This is the lower of two level plates that hold a small drawing toy together. Measure from the toy's upright axis, with 90° at the rear.

- Three marker pens stand through it at radius 48 mm, at 90°, 210° and 330°. Their barrels are 9.66 mm across here. They must stay put under the toy's 1.1 N, yet slide by hand.
- Three upright fins, 2.2 mm thick, push in radially at 30°, 150° and 270°. Their own 2.0 mm slots grip the plate inside radius 43 mm. Their outer edges lie at 60 mm.
- A motor sits at the centre on a hard plug, 16.1 mm round with flats 11.1 mm apart at front and rear and 1.5 mm corners. The plug's sides bear over 1.7 mm of height and must not turn. They push with 3.5 N, going round 150 times a second.

Used indoors. We need 50,000 a year.

Everything that meets this plate is pushed in and held by friction, so the plate itself has to give a little. I choose 2.2 mm foam board, which the fins' 2.0 mm slots squeeze by 0.2 mm. All its features are plain through-cuts, so one steel-rule die makes it in a stroke.

The disc is 120 mm across. That brings its rim level with the fins and leaves 7.4 mm of board outside each marker hole. The holes are 9.2 mm, 0.46 mm under the barrel.

The fin slots are 2.0 mm wide and run from radius 43 mm to the rim, where 1.5 mm radii lead the fins in.

The centre hole follows the motor plug's outline, 0.1 mm smaller all round, so it grips the plug and its flats stop it turning. The shaking bears on 11.1 x 1.7 = 19 mm² of edge, or 0.19 MPa.

The part in FreeCAD (millimetres):

```python
"""Lower deck."""

import math
import FreeCAD as App
import Part
from FreeCAD import Vector

BOARD = 2.2
GRIP = 0.2  # how much the board is squeezed in a fit, 9% of its thickness
SLOT = BOARD - GRIP
MOUTH = 1.5  # radius where a slot opens at a deck's rim
LOWER_D = 120
MARKER_CIRCLE = 48  # radius
MARKER_ANGLES = {"Yellow": 210, "Orange": 330, "Green": 90}
FIN_ANGLES = (270, 30, 150)
LOWER_HOLE = 9.2
LOWER_LAP = 43
MOTOR_D = 20.1
MOTOR_FLATS = 15.1
CAN_BLEND = 1.5
SEAT_INSET = 2
ORIGIN = Vector(0, 0, 0)
UP = Vector(0, 0, 1)


def slot_mouths(shape, radius):
    """The upright edges where the three fin slots open at a deck's rim."""
    return [e for e in shape.Edges if math.hypot(e.CenterOfMass.x, e.CenterOfMass.y) > radius - 0.01]


def can_outline(inset=0):
    can = Part.makeCylinder(MOTOR_D / 2 - inset, BOARD)
    can.rotate(ORIGIN, UP, 90)  # the seam falls where a flat is cut
    flats = MOTOR_FLATS - 2 * inset
    can = can.common(Part.makeBox(MOTOR_D, flats, BOARD, Vector(-MOTOR_D / 2, -flats / 2, 0)))
    corners = [e for e in can.Edges if abs(e.CenterOfMass.z - BOARD / 2) < 0.01]
    return can.makeFillet(CAN_BLEND, corners)


deck = Part.makeCylinder(LOWER_D / 2, BOARD)
deck.rotate(ORIGIN, UP, FIN_ANGLES[0])  # the seam falls in a slot
for angle in FIN_ANGLES:
    slot = Part.makeBox(LOWER_D, SLOT, BOARD, Vector(LOWER_LAP, -SLOT / 2, 0))
    deck = deck.cut(slot.rotated(ORIGIN, UP, angle))
deck = deck.makeFillet(MOUTH, slot_mouths(deck, LOWER_D / 2))

for angle in MARKER_ANGLES.values():
    a = math.radians(angle)
    place = Vector(MARKER_CIRCLE * math.cos(a), MARKER_CIRCLE * math.sin(a), 0)
    deck = deck.cut(Part.makeCylinder(LOWER_HOLE / 2, BOARD, place))

deck = deck.cut(can_outline(SEAT_INSET + GRIP / 2))  # grips and clocks the motor's seat

result = deck
Part.show(result)
```
